A robot's rod ends in a 12 mm wide eye that swings 45° each way on this pin, under up to 1375 N across it. From the eye's middle, the flat cheek that holds the pin lies at +8 mm; it has a recess 10 mm in diameter and 1.1 deep, and an M5 thread. The eye's polymer bush has a 14 mm bore and reaches from -7.12 to +7.92. Its length scatters by 0.05 mm and grows by 0.09 in an 80 °C wash, and it must never bind. On the eye's far face, at -6, lies an O-ring of 1.5 mm cord, 19 mm across outside, which the pin has to squeeze. The joint hangs over food. 600 a year.

One turned piece of stainless 316 serves as journal, end stop and seal cover. The journal is ground to 13.94 mm, which leaves 0.06 in the bush.

Its shoulder stands on the cheek and its cap begins at -7.2, so the pin's own length of 15.2 mm sets the end play, however hard the screw is tightened. The bush is 15.04 long. The 0.16 left over covers 0.05 of scatter and 0.09 of growth. The same position squeezes the O-ring from 1.5 to 1.2.

A 9.99 mm spigot, 1 long, places the pin in the recess, and an M5 screw passes through its 5.5 mm bore. At the cheek, 1375 N × 8 mm over 260 mm³ is 42 MPa, which 316 takes easily.

The cap is 20 mm across, to cover the O-ring, and rounded by 2.5.

CAD program (CadQuery, mm):

```python
"""Joint pin."""

import cadquery as cq

CLOSE_PLAY = 0.01  # on diameter, of ground steel that stands still in steel
RUN_PLAY = 0.06  # on diameter, of ground journals in polymer bushes, which are reamed once they are pressed in; soaked and at 80 C they keep 0.02
CLEAR = {3: 3.4, 4: 4.5, 5: 5.5, 6: 6.6, 8: 9}
THIN_GROOVE_DEPTH = 1.2
JOURNAL_D = 14
SEAL_T = 2
EYE_W = 12
CHEEK_Z = EYE_W / 2 + SEAL_T
PIN_CAP_D, PIN_CAP_T = 20, 3.5
PIN_SPIGOT = (10, 1)
PIN_CAP_Z = -EYE_W / 2 - THIN_GROOVE_DEPTH

journal, spigot = (JOURNAL_D - RUN_PLAY) / 2, (PIN_SPIGOT[0] - CLOSE_PLAY) / 2
back = PIN_CAP_Z - PIN_CAP_T

pin = (
    cq.Workplane("XY", origin=(0, 0, back))
    .circle(PIN_CAP_D / 2)
    .extrude(PIN_CAP_T)
    .faces("<Z")
    .edges()
    .fillet(2.5)
    .faces(">Z")
    .workplane()
    .circle(journal)
    .extrude(CHEEK_Z - PIN_CAP_Z)
    .faces(">Z")
    .edges()
    .chamfer(0.3)
    .faces(">Z")
    .workplane()
    .circle(spigot)
    .extrude(PIN_SPIGOT[1])
    .faces(">Z")
    .edges()
    .chamfer(0.3)
    .faces(">Z")
    .workplane()
    .hole(CLEAR[5])
)

result = pin
```
